Soup that finds its way into a delivery robot collects on a flat steel plate above the electronics. This part takes it down to the floor.

- Collecting plate: 5 mm thick, top face 389 mm above the floor, with a 16.3 mm hole. No puddle may stay behind a rim.
- Straight below lie two more plates with 18 mm holes, tops at 188 and 43 mm. The lowest has its underside at 38 mm, and the water must leave below it.
- Keep 25 mm of ground clearance.
- Flow: a quarter of a litre in a minute, with 3 mm of water standing on the plate.
- Contact with salt, vinegar and cleaner; live circuits stand beside it, so no joint along the way.
- 1,000 a year.

One straight tube has no joint to leak onto the circuits. Its top is flush with the collecting plate and bonded into the hole, so no rim holds water back. It ends 30 mm above the floor, 8 mm below the lowest plate, where drops fall free. That makes it 359 mm long.

The outside is 16 mm: 0.15 mm of glue gap all round at the top, and 1 mm of air in the two lower holes. A wall of 1.5 mm leaves a 13 mm bore. With 3 mm of water round its edge I estimate 1.7 × 0.041 × 0.003^1.5 = 11 ml/s, against the 4 ml/s asked. This is to be tested with thick soup.

Aluminium 6063-T6 tube only needs sawing and facing. It is left bare; how long it stands salt, vinegar and cleaner is to be tested too.

CAD program (FreeCAD, mm):

```python
"""Drain pipe. It is bonded flush into the waist plate, which collects the soup, and ends under the base plate, the lowest one.

z = 0 is its lower end, 30 mm above the floor.
"""

import FreeCAD as App
import Part
from FreeCAD import Vector

WALL = 3
SKIRT_TOP = 395
STANDOFF_H = 8
DRAIN_D = 16
DRAIN_WALL = 1.5
DRAIN_FOOT = 30
WAIST_T = 5
WAIST_Z = SKIRT_TOP - WALL - STANDOFF_H  # underside of the collecting plate, above the floor
WAIST_TOP = WAIST_Z + WAIST_T
DRAIN_L = WAIST_TOP - DRAIN_FOOT


def sleeve(outside, bore, length):
    tube = Part.makeCylinder(outside / 2, length)
    return tube.cut(Part.makeCylinder(bore / 2, length))


result = sleeve(DRAIN_D, DRAIN_D - 2 * DRAIN_WALL, DRAIN_L)
Part.show(result)
```
